A robot's dock uses two equal tanks, one for clean and one for dirty water, so 120,000 are needed a year. The datum is the well's floor under its front rim, on the tank's centreline. Neighbouring tanks are 152 mm apart. The rear wall is 127 mm back, and 147 above a ledge at height 208. Ribs at the floor leave 139.3 x 120.1 mm. Two O-ring seats for 6 mm spouts lie in the ledge, 32 mm either side and 136 back, with the rings 2.5 mm down. At least 2.5 litres must fit below height 198, and nothing may run out when the tank is lifted. Push-on valves for 6 mm pipes go inside, and in the clean tank a hose leads from the water pipe down to height 6. The lid's gasket needs a rim at height 249; its hooks, 36 mm wide and centred 63.5 back, catch 8 mm lower on both sides. The dirty tank is held at 8 kPa below the room. A Hall switch under the ledge, on the centreline, 139 back and 2.5 mm down, recognises it by a 6 x 2 mm magnet.

One shape for both tanks needs only one tool. Blow moulding would be lighter but cannot form exact spouts and a flat rim, so I injection mould it in PP, which stands detergent and warm water.

The walls are 3 mm. At 8 kPa the 137 mm wide panel sees 0.5 x 0.008 x 137² / 3² = 8.3 MPa and bows about 2 mm, which PP bears. About 3.0 litres fit below height 198.

The upper part steps back over the ledge. There two spouts, 6.1 mm thick with tapered tips, point down into the seals. Each continues inside as a standpipe to height 224, above the working level, so a tank filled to height 198 does not drain when lifted. The pipes also carry the valves and the clean tank's hose.

Without a mark, the clean tank is easily overfilled. Above height 201.5, where the spout ends, the full hose siphons, and over half a litre can run out when the tank is lifted. So the front wall has a raised strip inside, 1 mm thick, that rises from the floor and ends at height 198 as the filling mark. With 0.5° of draft on each flank it is 13.4 mm wide at the floor and 10 at the top, so the core pulls out freely.

A 2 mm rim flange supports the gasket, and a ledge on each side takes the hooks. Between the spouts is a pocket for a 6 mm magnet, fitted only where the dock must recognise the tank.

CAD program (CadQuery, mm):

```python
"""Water jug. Clean and dirty tank alike, 3.9 L to the brim; two spouts, for air and for water, drop into the well's seats.

y runs back and z up; the brief's datum lies at (0, 13, 262).
"""

from math import radians, tan
import cadquery as cq


def both(*points):
    """The points and their mirror images about x = 0."""
    return [(side * x, y) for x, y in points for side in (1, -1)]


DRAFT = 0.5
WALL = 2
TIGHT = 0.04
MAGNET_D = 6
MAGNET_H = 2
JUG_HALF = 71.5
JUG_Y = (14.6, 138.4)
JUG_Z = (262, 511)
WELL_LEDGE = (470, 160)
JUG_HOOK = dict(wide=36, drop=8)
JUG_MID = sum(JUG_Y) / 2
JUG_WALL = 3
SPOUT_L = 6.8
JUG_MAGNET = (0, 149)
JUG_PORTS = both((32, 149))
STANDPIPE_Z = 486
FILL_MARK = (10, 1, 460)  # width at its top, thickness, and the level where filling stops


def level(z):
    return cq.Workplane("XY", origin=(0, 0, z))


def prism(sketch, start, end, draft=DRAFT):
    """The sketch extruded from start to end, its sides leaning in by the draft."""
    return level(start).placeSketch(sketch).extrude(end - start, taper=draft)


def pins(d, centres, start, end, draft=DRAFT):
    """Round prisms of diameter d at start."""
    return level(start).pushPoints(centres).circle(d / 2).extrude(end - start, taper=draft)


def lean(height):
    return height * tan(radians(DRAFT))


JUG_RIM, JUG_CORNERS = (-JUG_HALF, JUG_HALF, JUG_Y[0], WELL_LEDGE[1] - 2), (18, 6)  # corner radii in front and at the rear


def jug_plan(grow=0, rear=JUG_RIM[3]):
    x0, x1, y0, y1 = JUG_RIM[0] - grow, JUG_RIM[1] + grow, JUG_RIM[2] - grow, rear + grow
    return (
        cq.Sketch()
        .polygon([(x0, y0), (x1, y0), (x1, y1), (x0, y1), (x0, y0)])
        .vertices("<Y")
        .fillet(JUG_CORNERS[0] + grow)
        .reset()
        .vertices(">Y")
        .fillet(JUG_CORNERS[1] + grow)
        .reset()
    )


(low, high), ledge = JUG_Z, WELL_LEDGE[0] + 0.3
wide, thick, full = FILL_MARK
front = JUG_Y[0] + JUG_WALL + lean(high + JUG_WALL - full) + 0.05  # the front wall's inside at the mark's top
spread = lean(full - low)
mark = (
    level(low)
    .center(0, (JUG_Y[0] + front + thick) / 2)
    .rect(wide + 2 * spread, front + thick - JUG_Y[0] + 2 * spread)
    .extrude(full - low, taper=DRAFT)
)

# What a lid's hooks catch under, on both sides of the jug
lugs = (
    level(high)
    .pushPoints(both((JUG_HALF, JUG_MID)))
    .rect(2, JUG_HOOK["wide"] + 2)
    .extrude(-JUG_HOOK["drop"], taper=DRAFT)
)

cavity = prism(
    jug_plan(-JUG_WALL - lean(high - ledge) - 0.05, JUG_Y[1]), ledge + JUG_WALL, low + JUG_WALL
).cut(mark)  # leaves the filling mark on the front wall

jug = (
    prism(jug_plan(0.8), high, high - WALL, 0)
    .union(prism(jug_plan(), high - WALL, ledge))
    .union(lugs)
    .union(prism(jug_plan(-lean(high - WALL - ledge) - 0.05, JUG_Y[1]), ledge, low))
    .cut(prism(jug_plan(-JUG_WALL), high, ledge + JUG_WALL))
    .cut(cavity)
)

# Spouts below the ledge, standpipes above it, and the bores through both
jug = (
    jug.union(pins(6.1, JUG_PORTS, ledge, ledge - SPOUT_L + 1.2))
    .union(pins(6.1 - 2 * lean(SPOUT_L - 1.2), JUG_PORTS, ledge - SPOUT_L + 1.2, ledge - SPOUT_L, 25))
    .union(pins(6.4, JUG_PORTS, ledge + JUG_WALL, STANDPIPE_Z))
    .cut(pins(3.8, JUG_PORTS, STANDPIPE_Z, ledge - SPOUT_L))
)

jug = (
    jug.union(pins(MAGNET_D + 3, [JUG_MAGNET], ledge + JUG_WALL, ledge + JUG_WALL + 1, 0))
    .cut(pins(MAGNET_D - 2 * TIGHT, [JUG_MAGNET], ledge, ledge + MAGNET_H, 0))  # only the dirty tank gets its magnet
)

result = jug
```
